This piece holds the video antenna at the tail of a small drone's canopy, and must survive the antenna being knocked flat.

Datum: the canopy's centre plane, the underside of its roof, and the line through two hollow posts; y runs aft. The roof has a slot 11.4 mm wide from y −2.8, open at its rear edge, y 4.6. The hollow posts stand at x ±9.3, inside 3.6 × 3.4 mm at the foot, narrowing 3° a side, 7.9 high. Each has a window in front, 2.9 wide, with its sill 2.7 mm up.

The antenna's axis is at x −2.7, y 0.5: a 3.4 mm stalk on a ferrule 4 mm across and 1.2 high, whose underside is 1.4 mm up. Its coax arrives from ahead, under the roof, with a plug that needs 2.8 mm.

Battery packs slide in from behind, their tops as little as 2.3 mm below the roof. They mustn't catch. 1,000 a year, −10 to 45 °C.

A rigid holder would snap the antenna or itself, so I mould it in TPU, which bends and comes back.

It goes in from below. A 1.4 mm flange, 24.4 × 9.4 mm, lies against the roof, and an 11.3 mm block fills the slot. Two posts rise into the hollow ones, and each has a barb 0.55 mm proud that snaps over the window's sill. That needs no screws.

The stalk is gripped by a 3.0 mm hole, 0.4 smaller than itself. The ferrule snaps into a 4 mm pocket below, so a pull on the antenna meets a shoulder. A 2.8 mm slot runs forward through the flange, lets the coax plug through and keeps the cable clear of the pack.

The flange leaves 0.9 mm above the tallest pack. Its rear lower edge is bevelled, 2 mm long and 0.9 high, to lead a pack in. A pocket cores out the thick side of the block, so that it cools evenly.

The model, in CadQuery:

```python
"""Tail mount, in the aircraft's coordinates: the brief's datum lies at x 0, y 21.4, z 61.3."""

import math
import cadquery as cq

DRAFT = 1
SHUT_OFF = 3  # draft of textured walls, and where steel shuts on steel
TPU_GRIP = 0.4  # a hole in TPU is this much smaller than what it grips
ROOF = 62
CANOPY_T = 0.7
HORN_X, HORN_Y, HORN_TOP, HORN_W, HORN_L, HORN_SILL = 9.3, 21.4, 70.3, 3.6, 3.4, 64
TAIL_BLOCK, TAIL_FLANGE = (11.4, 18.8, 24.8, 66.3), (24.4, 16.6, 26, 1.4)  # width, from y, to y, top or thickness
FLANGE_BEVEL = (2, 0.9)
COAX_SLOT = 2.8
ANTENNA_AT = (-2.7, 21.9, 62.7)
STALK_D = 3.4
FERRULE, HORN_BARB = (4, 1.2), 0.55  # they snap into the tail mount and over the posts' sills


def tan(degrees):
    return math.tan(math.radians(degrees))


def oblong(x0, x1, y0, y1, start, end, lean=0):
    """A rectangular block from start up to end, drafted so that it narrows toward end."""
    return (
        cq.Workplane("XY", origin=((x0 + x1) / 2, (y0 + y1) / 2, start))
        .rect(x1 - x0, y1 - y0)
        .extrude(end - start, taper=lean)
    )


def horn(s, top):
    """One of the mount's two posts, up to top."""
    w, length = HORN_W / 2, HORN_L / 2
    return (
        oblong(s * HORN_X - w, s * HORN_X + w, HORN_Y - length, HORN_Y + length, ROOF - CANOPY_T - 0.2, top, SHUT_OFF)
        .faces(">Z").edges("|Y").fillet(0.8)
    )


(w, front, rear, top), (flange_w, flange_front, flange_rear, t) = TAIL_BLOCK, TAIL_FLANGE
x, y, z = ANTENNA_AT
under = ROOF - CANOPY_T
foot = under - t
face = HORN_Y - HORN_L / 2 + (HORN_SILL - under) * tan(SHUT_OFF)

mount = oblong(-flange_w / 2, flange_w / 2, flange_front, flange_rear, foot, under).edges("|Z").fillet(1)
mount = mount.union(
    oblong(-w / 2 + 0.05, w / 2 - 0.05, front, rear, under, top, DRAFT)
    .faces(">Z").edges("|Y").chamfer(0.8)
)
for s in (-1, 1):
    barb = (
        cq.Workplane("YZ", origin=(s * HORN_X, 0, 0))
        .polyline([(face - HORN_BARB, HORN_SILL), (HORN_Y, HORN_SILL), (HORN_Y, HORN_TOP - 2), (face + 0.3, HORN_TOP - 2)])
        .close()
        .extrude(1.2, both=True)
    )
    mount = mount.union(horn(s, HORN_TOP - 1.3)).union(barb)

antenna = cq.Workplane("XY", origin=ANTENNA_AT)
mount = mount.cut(antenna.circle((STALK_D - TPU_GRIP) / 2).extrude(top + 1 - z))  # grips the antenna
mount = mount.cut(antenna.circle(FERRULE[0] / 2).extrude(FERRULE[1]))

# The coax's way, a core under the block, and the bevel at the battery bay's mouth.
(long, high), half = FLANGE_BEVEL, COAX_SLOT / 2
mount = mount.cut(oblong(x - half, x + half, flange_front - 1, y + half, foot, z, DRAFT))
mount = mount.cut(oblong(0.4, w / 2 - 1.3, front + 1.3, rear - 1.3, foot, top - 1.3, DRAFT))
mount = mount.cut(
    cq.Workplane("YZ")
    .polyline([(flange_rear - long, foot), (flange_rear + 1, foot), (flange_rear, foot + high)])
    .close()
    .extrude(flange_w / 2, both=True)
)

result = mount
```
